- A washing robot has a foot pedal between its two chassis side plates. One rod is the pedal's pivot; a second, the same, is its upper stop and holds the return spring's hook.
- Side plates: 4 mm thick, inner faces 270 mm apart, up to 2 mm out as welded, and then painted. Each has a 6.6 mm hole per rod, reached from outside.
- Slotted shims of 1 to 5 mm can be slipped in at each end.
- Pedal arms: 3 mm thick, outer faces 100 mm apart, centred, with 12.5 mm holes.
- Load: a 250 N foot pressing down, which may land wholly on one rod. A toe lifting the pedal with 250 N levers about 770 N against the stop rod.
- Rear opening, open to spray and grit; the pedal turns directly on its rod.
- 60 a year.

The pedal's holes fix the diameter at 12 mm. A foot pressing down puts 125 N on each arm, about 83 mm from the rod's end, so the bending moment is 10.4 Nm. On a 12 mm bar that gives about 60 N/mm². The lifting toe makes about 190 N/mm² in the stop rod. Soft stainless 304 may yield at just that, which leaves no margin, so both rods are cut from cold-drawn bar, ordered with a yield of at least 350 N/mm², 1.8 times the stress. That case still needs a load test. A painted steel rod would soon be rubbed bare by the pedal and rust, so it is bright stainless bar.

It is sawn to 264 mm, which leaves 3 mm at each side plate. The shims fill whatever gap the welded chassis really has, so the screws don't pull the plates inward.

Each end has an M6 thread 14 mm deep. An M6 × 16 screw passes 4 mm of plate and a nominal 3 mm shim and still finds 9 mm of thread. The edges are chamfered 0.5 mm.

CAD program (build123d, mm):

```python
"""Pedal rod."""

from math import radians, sin, tan
from build123d import *

Z = Vector(0, 0, 1)
CUT = Mode.SUBTRACT
NEAR, FAR = SIDES = (-1, 1)
PITCH = {3: 0.5, 4: 0.7, 5: 0.8, 6: 1, 8: 1.25, 10: 1.5}  # ISO coarse threads
cheek_y = 135
cheek_gap = 3
pedal_rod_d = 12  # stainless 304 bar, cold-drawn, with a yield of at least 350 N/mm2


def at(origin, out=Z, along=None):
    return Location(Plane(origin, x_dir=along, z_dir=out))


def outline(corners, plane=Plane.XY):
    """A face through corners (u, v), or (u, v, radius) where they are rounded."""
    points, edges, ends = [Vector(*c[:2]) for c in corners], [], []
    for k, (c, p) in enumerate(zip(corners, points)):
        a, b = (points[k - 1] - p).normalized(), (points[(k + 1) % len(points)] - p).normalized()
        r, half = c[2] if len(c) > 2 else 0, radians(a.get_angle(b)) / 2
        ends.append((p + a * (r / tan(half)), p + b * (r / tan(half))))
        if r:
            edges.append(Edge.make_three_point_arc(ends[k][0], p + (a + b).normalized() * (r / sin(half) - r), ends[k][1]))
    edges += [Edge.make_line(ends[k - 1][1], ends[k][0]) for k in range(len(ends)) if (ends[k - 1][1] - ends[k][0]).length > 1e-6]
    return Face(Wire.combine(edges)[0]).transform_shape(plane.reverse_transform)


def rods(d, starts, way, length, mode=Mode.ADD):
    with Locations(*[at(s, way) for s in starts]):
        Cylinder(d / 2, length, align=(Align.CENTER, Align.CENTER, Align.MIN), mode=mode)


def holes(d, starts, way, depth):
    rods(d, starts, way, depth, CUT)


def tapped(d, starts, way, depth):
    """Blind threads, with the core hole three pitches deeper."""
    holes(d, starts, way, depth)
    holes(round(d - PITCH[d], 1), starts, way, depth + 3 * PITCH[d])


def turned(profile, mode=Mode.ADD):
    """Revolves corners (radius, z) about Z."""
    revolve(outline(profile, Plane.XZ), Axis.Z, mode=mode)


def sleeve(d, bore, z0, z1, edge=0.5):
    inside = [(bore / 2 + edge, z1), (bore / 2, z1 - edge), (bore / 2, z0 + edge), (bore / 2 + edge, z0)] if bore else [(0, z1), (0, z0)]
    turned([(d / 2 - edge, z0), (d / 2, z0 + edge), (d / 2, z1 - edge), (d / 2 - edge, z1), *inside])


def pin(d, length, thread, depth):
    """A bar about its middle, tapped at both ends."""
    sleeve(d, 0, -length / 2, length / 2)
    for s in SIDES:
        tapped(thread, [(0, 0, s * length / 2)], Z * -s, depth)


with BuildPart() as p:
    pin(pedal_rod_d, 2 * (cheek_y - cheek_gap), 6, 14)

result = p.part
```
